- Function: the floor of a heated bath that is lifted off and set back on a mains plug, which slides up to 60 mm out from the stand.
- Datum: the plug's axis, at bench level. "Nose" is toward the stand.
- Jacket: its lower edge, 2.5 mm thick, lies 28 mm up. Its plan is a shield with a straight end at 86 mm, a nose at 152 mm and a width of 257 mm.
- Plug: 26 mm across, its top 38 mm up, on a round boss 66 mm across and 22 mm high. An arm 45 mm wide and 17 mm high runs from the boss toward the stand. The bath must find it from 10 mm off.
- Socket: sits on the foot, on two M3 screws 42 mm apart.
- Stand's guide: 56 mm wide and 22 mm high, from the nose to 73 mm from the datum with the plug slid home.
- Stand's legs: 33 mm high, one on each side of the bath. They leave the foot 1.6 mm a side with the plug slid home, and 12 mm with it 60 mm out.
- Four M4 posts carry the liner: 52 mm toward the nose, ±55; and 24 mm toward the end, ±62.
- A cut-out's reset button lies above a point 42 mm toward the nose, 16 mm to one side.
- Load: 65 N full. A heater at up to 260 °C lies 16 mm above the deck, behind a shield.
- 800 a year.

Heat above, mains in the middle and spills around lead to flame-retardant, glass-filled PBT. The plan suits a single moulding that opens up and down.

The foot is a tray turned over, with 2.5 mm walls and its deck 28 mm up. A raised rim on the deck locates the jacket from inside with 0.3 mm of play. A channel 76 mm wide lets the foot straddle the stand's guide with 10 mm of room a side. With only 4 mm, a bath 10 mm off sideways would land with its nose wall on the guide's top.

Six thin ribs hang round the socket. Their lower ends are cut back to 41.5 mm radius, by 8 mm over a height of 7 mm, so that a bath set down about 10 mm off slides over the boss toward the plug. When the deck comes down to the plug's top, the ribs leave the bath up to 4 mm off. A 29 mm hole in the deck would allow only 3.5 mm, so the hole is 32 mm across. It allows 5 mm and leaves 3.3 mm beside the socket's screw holes. Ribs cut back at 45° would leave the bath 5.6 mm off there, too much for this hole. When the socket reaches the plug's top, it is at most 1.6 mm off, and the plug's edge, rounded by 2 mm, leads it on. Even then, the bath finds the plug from 10 mm off only with the plug slid right out. With the plug home, a bath that far off sideways lands on the stand's legs. No change to the foot cures that, so the instructions must have the user slide the plug out before setting the bath down. Once the bath is seated, the ribs leave it 0.7 to 1.1 mm of play, depending on the direction.

Four bosses, cored to 2.25 mm walls, take glides and share the 65 N. Six 6 mm vents let air through under the heat shield. A small tube with a bore of at least 3.2 mm guides a pin to the cut-out's button from below. The end wall also has a low opening.

CAD program (build123d, mm):

```python
"""Bath foot. The plug's axis is at x = 168, y = 0 and the bench at z = 0; the nose points to -x."""

from math import sqrt
from build123d import *

FOOT_H = 5
GUIDE_Y = 28
BATH_ARC = 312
BATH_CENTRE = (245, 180)
BATH_END = 258
DECK_Z = 28
BATH_WALL = 2.5
COUPLER_X = 168
PAN_POSTS = [(x, s * y) for x, y in ((116, 55), (192, 62)) for s in (-1, 1)]
CUT_OUT_AT = (126, -16)
DECK_VENTS = [(x, s * y) for x, y in ((80, 30), (160, 100), (240, 80)) for s in (-1, 1)]
BATH_FEET = [(x, s * y) for x, y in ((92, 66), (241, 114)) for s in (-1, 1)]
SOCKET_SCREWS = [(0, -21), (0, 21)]
UPSIDE_DOWN = Plane.XY.rotated((180, 0, 0))
SUBTRACT = Mode.SUBTRACT


def outline(points):
    """A face through (x, y), rounded corners (x, y, radius) and arcs (x, y, x between, y between)."""
    with BuildSketch() as sketch:
        with BuildLine():
            for a, b in zip(points[-1:] + points, points):
                ThreePointArc(a[:2], b[2:], b[:2]) if len(b) == 4 else Line(a[:2], b[:2])
        make_face()
        for x, y, radius in (p for p in points if len(p) == 3):
            fillet(sketch.vertices().sort_by_distance((x, y, 0))[0], radius)
    return sketch.sketch


def oblong(x0, x1, y0, y1, radius=None):
    return outline([(x, y, radius) if radius else (x, y) for x, y in ((x0, y0), (x1, y0), (x1, y1), (x0, y1))])


def slab(face, z0, z1, draft=0, edge=0, plane=Plane.XY):
    """The face, raised from z0 to z1 with draft and a rounded top edge."""
    with BuildPart() as part:
        extrude(Pos(0, 0, z0) * face, z1 - z0, taper=draft)
        if edge:
            fillet(part.faces().sort_by(Axis.Z)[-1].edges(), edge)
    return plane * part.part


def spun(profile):
    """A closed profile of (r, z), revolved about z."""
    with BuildPart() as part:
        revolve(Plane.XZ * outline(profile), Axis.Z)
    return part.part


def filled(profile):
    """An open profile, closed to the axis and revolved."""
    return spun([(0, profile[0][1])] * (profile[0][0] > 0) + profile + [(0, profile[-1][1])] * (profile[-1][0] > 0))


def rod(d, z0, z1, d1=None):
    return filled([(d / 2, z0), ((d1 or d) / 2, z1)])


def put(shape, places, mode=Mode.ADD):
    with Locations(*places):
        add(shape, mode=mode)


def spots(at, holes):
    return [(at[0] + x, at[1] + y) for x, y in holes]


def shield(inset, nose, corner, end=BATH_END):
    """The bath's plan: two arcs that meet in a rounded nose, and a straight end."""
    (cx, cy), r = BATH_CENTRE, BATH_ARC - inset
    side = lambda x: sqrt(r * r - (x - cx) ** 2) - cy
    tip, end, mid = cx - sqrt(r * r - cy * cy), end - inset, 130
    with BuildSketch() as sketch:
        add(outline([(end, -side(end), mid, -side(mid)), (end, side(end)), (tip, 0, mid, side(mid))]))
        fillet(sketch.vertices().group_by(Axis.X)[-1], corner)
        fillet(sketch.vertices().sort_by(Axis.X)[0], nose)
    return sketch.sketch


def bath_plan(inset, up=0):
    return shield(3.5 * (1 - up) + inset, 66 - 57 * up - inset, 12 - inset)


def lead_in_ribs():
    """They slide down the plug's round boss and bring the socket over the plug from 10 off."""
    with BuildPart() as part:
        put(slab(oblong(33.4, 44, -1, 1), BATH_WALL - DECK_Z, -2, 0.7, plane=UPSIDE_DOWN), [Rot(0, 0, a) for a in range(-130, 131, 52)])
        add(rod(2 * 41.5, 2, 9, 2 * 33.5), mode=SUBTRACT)  # brings the bath within 4 of the plug's axis before the deck meets the plug
    return Pos(COUPLER_X, 0) * part.part


def foot_room():
    under = DECK_Z - BATH_WALL
    with BuildPart() as part:
        add(slab(bath_plan(BATH_WALL - 0.4), FOOT_H, under, 1, 1))
        add(slab(oblong(-5, 100, -GUIDE_Y - 10, GUIDE_Y + 10), FOOT_H, under, 3))  # straddles the guide from 10 off
        add(slab(oblong(200, 280, -62, 62), FOOT_H, 17, 10, 3))
    return part.part


with BuildPart() as part:
    add(slab(bath_plan(-0.4), FOOT_H, DECK_Z, 1))
    add(foot_room(), mode=SUBTRACT)
    add(slab(bath_plan(BATH_WALL + 0.3) - bath_plan(BATH_WALL + 2.1), DECK_Z, DECK_Z + 2.5))
    put(rod(14.5, FOOT_H, DECK_Z - 1, 15.3), BATH_FEET)
    put(rod(10, FOOT_H + 2.5, DECK_Z, 10.8), BATH_FEET, SUBTRACT)
    add(lead_in_ribs())
    for places, d in ((PAN_POSTS, 4.5), (DECK_VENTS, 6), ([(COUPLER_X, 0)], 32), (spots((COUPLER_X, 0), SOCKET_SCREWS), 3.4)):
        put(rod(d, DECK_Z - 3, DECK_Z), places, SUBTRACT)
    put(rod(7, DECK_Z, DECK_Z + 7, 6.6), [CUT_OUT_AT])  # guides a pin to the cut-out's button
    put(rod(3.6, DECK_Z - 3, DECK_Z + 7, 3.2), [CUT_OUT_AT], SUBTRACT)

result = part.part
```
